- The end of a grapple cylinder's rod, where it swings on a pin.
- The rod is 35 mm thick, and is welded on square to the pin at the eye's mid-length.
- Pin: 34.92 mm. It runs in two bronze bushes, 35 × 41 × 40 mm, which workshops must be able to renew.
- Other eyes on the same pin have their inner faces 67 mm to each side of the rod's axis, and must not rub.
- Load: 62 kN push, 43 kN pull, while swinging.
- One M8 × 1 grease nipple, square to the rod, has to serve both bushes. Mud and rain.
- 150 a year.

The two bushes belong as far apart as possible, to keep the rod square on its pin. The neighbours leave 134 mm, so the eye is 132 long, with 1 mm free at each side. Pressure in the bushes is then 62,000 / (2 × 40 × 35) = 22 MPa.

It is thick-walled S355 tube, 55 mm outside, which welds readily to the rod and leaves 7 mm of wall round the bushes. Each end has a 41 mm seat, 40 deep, bored after welding so that the two stay in line. Between them the bore is 40 mm. The step is only 0.5 mm high, less than the 0.8 mm chamfer round a bush's end, so it can't stop a bush squarely: a flat plate presses each one in until it is flush with the eye's end. The room round the pin, 2.5 mm wide, fills with grease. The nipple's hole opens into it at mid-length, so one nipple feeds both bushes from their inner ends. Chamfers of 1 mm lead the bushes in.

CAD program (FreeCAD, mm):

```python
"""Rod eye. Z is the pin's axis, from one end of the eye; the rod's axis crosses it at z = 66, along Y."""

import FreeCAD as App
import Part
from FreeCAD import Vector

NIPPLE_D = 8
EDGE = 1
BUSH_D = 41
BUSH_L = 40
EYE_D, EYE_BORE = 55, 40
LINK_Y = 87
LINK_EYE_L = BUSH_L
ROD_EYE_L = 2 * LINK_Y - LINK_EYE_L - 2


def section(points):
    """Half a section through corners (diameter, z), to revolve about Z."""
    corners = [Vector(d / 2, 0, z) for d, z in points]
    return Part.Face(Part.makePolygon(corners + corners[:1]))


def outside(d, z0, z1, edge=EDGE):
    """A turned diameter with both edges chamfered."""
    return [(d - 2 * edge, z0), (d, z0 + edge), (d, z1 - edge), (d - 2 * edge, z1)]


def eye(length, nipple, seats):
    """A tube with a bush seat from each end, and a tapped hole for a grease nipple on +X."""
    z0, z1 = seats[0], length - seats[1]
    bore = [(BUSH_D + 2 * EDGE, 0), (BUSH_D, EDGE), (BUSH_D, z0), (EYE_BORE, z0),
            (EYE_BORE, z1), (BUSH_D, z1), (BUSH_D, length - EDGE), (BUSH_D + 2 * EDGE, length)]
    profile = section([*outside(EYE_D, 0, length), *bore[::-1]])
    tube = profile.revolve(Vector(0, 0, 0), Vector(0, 0, 1), 360)
    hole = Part.makeCylinder(NIPPLE_D / 2, EYE_D, Vector(0, 0, nipple), Vector(1, 0, 0))
    return tube.cut(hole)


result = eye(ROD_EYE_L, ROD_EYE_L / 2, (BUSH_L, BUSH_L))
Part.show(result)
```
